This board closes the left half of a wall cupboard's back and carries half its weight on one 5 mm wall screw with a 15 mm washer, which must be driven above the case sides (649 mm high): up to 270 N down and 60 N away from the wall, when all the contents stand on the left. Measured from the cupboard's centre line, its foot and the wall, the left side's inner face is at 267 mm, with a groove 10 mm deep that runs from 5.6 to 12 mm off the wall; floor, shelf and top end 12 mm off the wall, with their mid-heights at 90, 314 and 627 mm, and the right-hand board has a lip 6 mm thick against the wall that reaches 10.5 mm past the centre line. The room is dry in winter and damp in summer, the front hides anything up to 780 mm high at the centre and 649 mm at the side, and 60 are needed a year.

The board has to hang the cupboard and still be free to swell. It is pine, 12 mm thick, with upright grain, edge-glued, sawn and routed.

Six screw holes stand in two columns 50 mm apart near the middle. From there to the farther edge is 113.5 mm, which moves 113.5 × 1.1% = 1.25 mm in a year, so each edge gets 1.5 mm of room. Both edges are rebated to half thickness: the outer tongue runs in the side's groove, and the inner lip covers the neighbour's, so no gap opens through the seam.

The top rises in an arc from 649 to 734 mm. That puts the 5.5 mm wall hole at 672 mm, clear above the sides, with 39 mm of wood over it. The screw tries to shear that wood out upward: 270 / (2 × 39 × 12) = 0.29 MPa, which is very little for pine.

CAD program (FreeCAD, mm):

```python
"""Back left. A tongue on the outer edge runs in the side's groove. At the seam the right board laps behind the left one."""

import FreeCAD as App
import Part
from FreeCAD import Vector

WIDTH, HEIGHT = 574, 649  # over the sides
BOARD, SHELF_T, BACK_T = 20, 18, 12
BACK_GROOVE = 10
BACK_LAP = 12
SWELL = 1.5  # room at each edge of each back board
BOTTOM_Z, SHELF_Z = 80, 305  # undersides
TOP_Z = 617
BACK_RISE = 85  # the back rises behind the arch, so that the wall screws are driven home above the case
HANG_X, HANG_Z, HANG_D = 140, 672, 5.5  # for 5 mm wall screws with 15 mm washers, in the middle of each back board
INNER = WIDTH / 2 - BOARD
CLEAR = 3.2
SINK = 6
BACK_SCREW_XS = (HANG_X - 25, HANG_X + 25)  # near each board's middle, so that its edges can move
BACK_SCREWS = [(x, z) for x in BACK_SCREW_XS for z in (BOTTOM_Z + BOARD / 2, SHELF_Z + SHELF_T / 2, TOP_Z + BOARD / 2)]

outer, half = INNER + BACK_GROOVE - SWELL, BACK_T / 2

# The arched outline of the whole back
sides = Part.makePolygon([
    Vector(-outer, HEIGHT, 0),
    Vector(-outer, 0, 0),
    Vector(outer, 0, 0),
    Vector(outer, HEIGHT, 0),
])
arch = Part.Arc(
    Vector(outer, HEIGHT, 0),
    Vector(0, HEIGHT + BACK_RISE, 0),
    Vector(-outer, HEIGHT, 0),
).toShape()
outline = Part.Face(Part.Wire(sides.Edges + [arch])).extrude(Vector(0, 0, BACK_T))

# The board's section, with the lap at the seam and the tongue at the outer edge
points = [
    (-SWELL - BACK_LAP, 0),
    (-(INNER - SWELL), 0),
    (-(INNER - SWELL), half),
    (-outer, half),
    (-outer, BACK_T),
    (-SWELL, BACK_T),
    (-SWELL, half),
    (-SWELL - BACK_LAP, half),
]
section = Part.Face(Part.makePolygon([Vector(x, 0, z) for x, z in points + points[:1]]))
back = section.extrude(Vector(0, HEIGHT + BACK_RISE, 0)).common(outline)

# Holes from the face at z = 0
back = back.cut(Part.makeCylinder(HANG_D / 2, BACK_T, Vector(-HANG_X, HANG_Z, 0)))
for x, y in BACK_SCREWS:
    pos = Vector(-x, y, 0)
    back = back.cut(Part.makeCylinder(CLEAR / 2, BACK_T, pos))
    back = back.cut(Part.makeCone(SINK / 2, CLEAR / 2, (SINK - CLEAR) / 2, pos))

result = back
Part.show(result)
```
